Two of these walls, one in front and one behind, join a robot's floor plate to an upper plate 203 mm above it, and carry the lamp column's sideways load, up to 267 N at the outermost upper screws. Heights run from the floor plate's top: M5 screws sit at 60 and 175 mm to each side, 111 mm from the robot's middle below and 83 mm above; a battery 170 mm wide passes lengthwise from 12 to 152 mm; side walls' flanges meet the inner face at 112 to 136 mm to each side. Equipment trays screw on outside with M5 at 178 and 101 mm to each side, 22 and 148 mm up, a bar at 101 mm, 85 mm up, and cables cross in four 30 mm grommets 180 mm up, in 600 walls a year.

One set of holes suits both walls, so one shape serves front and rear. It is laser cut from 2 mm S235 and folded twice, 390 mm wide and 203 mm high.

The lower flange turns outward and the upper one inward, which puts the screws where the two plates have theirs. The lower holes are plain. The upper flange and the web carry clinch nuts, as nobody can hold a nut inside the closed box.

The door is 176 x 148 mm and leaves the battery 3 mm at each side and 4 mm above and below. It leaves 107 mm of web on each side for the side walls' spot welds and the trays' nuts. The grommets, at 85 and 165 mm to each side, fill the band above the door.

An outermost upper screw pulls 13 mm from the web: 267 x 13 = 3.5 N m. Over some 35 mm of flange that is about 149 MPa. DC01 is sure to bear only 140, so a flange of it would be 6% over and might yield. The sheet is therefore S235, which bears 235 MPa, 1.6 times the stress. It folds, spot-welds and takes clinch nuts as DC01 does.

CAD program (CadQuery, mm):

```python
"""Bulkhead. The rear one; its origin lies on the floor plate, under the web's inner face. DOOR_Z, GROMMET_Z and TRAY_Z count from the ground, 89 mm lower."""

import cadquery as cq

WALL = 3  # the formed cover over the upper plate
BODY_Z1 = 302
LIP_GAP = 2
CLEAR = {3: 3.4, 4: 4.5, 5: 5.5, 6: 6.6, 8: 9}  # clearance holes
CLINCH = {3: 4.2, 4: 5.4, 5: 6.4}  # holes for self-clinching nuts and standoffs
SHEET, BEND_R = 2, 2  # folded steel S235; DC01 might yield at the outermost upper screws
CASTOR_H = 84
FLOOR_Z = CASTOR_H
FLOOR_T = 5
FLOOR_TOP = FLOOR_Z + FLOOR_T
PLATE_T = 5  # aluminium plates
UPPER_TOP = BODY_Z1 - WALL - LIP_GAP
UPPER_Z = UPPER_TOP - PLATE_T
FRAME_H = UPPER_Z - FLOOR_TOP
BULKHEAD_W = 390
FLANGE = 24
FLANGE_HOLE = 15
BULKHEAD_SCREWS = (-175, -60, 60, 175)
DOOR_W, DOOR_H, DOOR_Z = 176, 148, 171  # the battery slides out forward through it
GROMMET_D, GROMMET_Z, GROMMET_XS = 30, 269, (-165, -85, 85, 165)
TRAY_Z = 174
TRAY_SCREWS = (356, 126)
WING_SCREWS = 202


def grid(across, along, at=(0, 0)):
    return [(at[0] + i * across / 2, at[1] + j * along / 2) for i in (-1, 1) for j in (-1, 1)]


def pair(across, along, at=(0, 0)):
    return [(at[0] + i * across / 2, at[1] + i * along / 2) for i in (-1, 1)]


REAR_TRAY_NUTS = grid(*TRAY_SCREWS, (0, TRAY_Z))
FRONT_TRAY_NUTS, BAR_NUTS = REAR_TRAY_NUTS + grid(WING_SCREWS, TRAY_SCREWS[1], (0, TRAY_Z)), pair(WING_SCREWS, 0, (0, TRAY_Z))


def bend(y, z):
    """Selects the edge along x through (y, z)."""
    return cq.selectors.NearestToPointSelector((0, y, z))


bulkhead = (
    cq.Workplane("YZ")
    .polyline([
        (FLANGE, 0),
        (0, 0),
        (0, FRAME_H - SHEET),
        (SHEET - FLANGE, FRAME_H - SHEET),
        (SHEET - FLANGE, FRAME_H),
        (SHEET, FRAME_H),
        (SHEET, SHEET),
        (FLANGE, SHEET),
    ])
    .close()
    .extrude(BULKHEAD_W / 2, both=True)
    .edges(bend(SHEET, SHEET) + bend(0, FRAME_H - SHEET))
    .fillet(BEND_R)
    .edges(bend(0, 0) + bend(SHEET, FRAME_H))
    .fillet(BEND_R + SHEET)
)

web = cq.Workplane("XZ", origin=(0, 0, -FLOOR_TOP))
door = web.center(0, DOOR_Z).rect(DOOR_W, DOOR_H).extrude(-SHEET).edges("|Y").fillet(4)
grommets = web.pushPoints([(x, GROMMET_Z) for x in GROMMET_XS]).circle(GROMMET_D / 2).extrude(-SHEET)
nuts = web.pushPoints(FRONT_TRAY_NUTS + BAR_NUTS).circle(CLINCH[5] / 2).extrude(-SHEET)

floor_holes = (
    cq.Workplane("XY")
    .pushPoints([(x, FLANGE_HOLE) for x in BULKHEAD_SCREWS])
    .circle(CLEAR[5] / 2)
    .extrude(SHEET)
)
upper_holes = (
    cq.Workplane("XY", origin=(0, 0, FRAME_H))
    .pushPoints([(x, SHEET - FLANGE_HOLE) for x in BULKHEAD_SCREWS])
    .circle(CLINCH[5] / 2)
    .extrude(-SHEET)
)

result = bulkhead.cut(door).cut(grommets).cut(nuts).cut(floor_holes).cut(upper_holes)
```
